A quarter-turn latch keeps a drawer-like module in a lab instrument until the user releases it by hand. Datum: the pivot axis on the module's front plate, x toward the runner beside it.

- Pivot: 6 mm shoulder, 3.2 mm long. A wave washer under its head works in 0.7 mm.
- The front plate lies flat behind the lever and ends at x = 22.5.
- The runner's face is at x = 23. Its pocket is 8 mm deep and reaches from 27 mm below the pivot to 17 mm above. The pocket's front wall stands 3.3 mm in front of the plate.
- Latched, the lever must hold against a 25 N pull. Turned 90°, latching end down, it must clear the runner.
- A fixed 4 mm pin, 11.5 mm from the pivot and 45° down away from the runner, must stop it at both ends.
- The drawer's opening ends 31 mm below the pivot; a rubber bumper is 48 mm from it.
- Turned by a finger with about 3 N.
- 400 a year.

Shoulder less washer leaves 3.2 - 0.7 = 2.5 mm, so the lever is 2.5 mm sheet. That also enters the 3.3 mm space behind the pocket's wall. I laser-cut it from stainless steel, which needs no coating to wear off under fingers, and bend one tab.

The latching end reaches 29.5 mm from the pivot, 6.5 mm into the pocket. A pull on the module presses it back against the front plate, which supports it to within 0.5 mm of the runner, so it is hardly bent. Turned down, it passes 1.5 mm above the opening's edge.

The stop is a curved slot, 4.3 mm wide, that runs round the pin and allows exactly 90°. It lies mostly outside the 14 mm wide arm, so the hub is a 34 mm disc, with 3.3 mm of metal beyond the slot. When released, the disc is 6 mm clear of the runner.

The handle ends 46 mm from the pivot in a tab bent out to 18 mm for the finger. Its corners pass the bumper with more than 1 mm to spare.

CAD program (build123d, mm):

```python
"""Release lever."""

from build123d import *

SHEET = 1.5
LEVER_T, LEVER_ARM, LEVER_PIN_R = 2.5, 41, 11.5
Z = Vector(0, 0, 1)
CUT = Mode.SUBTRACT
HERE = [(0, 0)]


def holes(d, points=HERE):
    with Locations(*points):
        Hole(d / 2)


def flange(a, b, up, height, t=SHEET, r=SHEET):
    """A leg bent toward up from the outer edge a-b of a sheet that lies to the left of that edge."""
    along = Vector(b) - Vector(a)
    with BuildSketch(Plane(a, x_dir=along.cross(up), z_dir=-along)) as section:
        with Locations((0, r + t)):
            Circle(r + t)
            Circle(r, mode=CUT)
        Rectangle(r + t, r + t, align=Align.MIN, mode=Mode.INTERSECT)
        with Locations((r, r + t)):
            Rectangle(t, height - r - t, align=Align.MIN)
    extrude(section.sketch, along.length, dir=along.normalized())


with BuildPart() as p:
    with BuildSketch():
        Circle(17)
        SlotOverall(59, 14)
        with Locations((-LEVER_ARM / 2, 0)):
            Rectangle(LEVER_ARM, 14)
        SlotArc(Edge.make_circle(LEVER_PIN_R, start_angle=225.75, end_angle=314.25), 4.3, mode=CUT)
    extrude(amount=LEVER_T)
    flange((-LEVER_ARM, 7, 0), (-LEVER_ARM, -7, 0), Z, 18, LEVER_T, LEVER_T)
    holes(6.2)

result = p.part
```
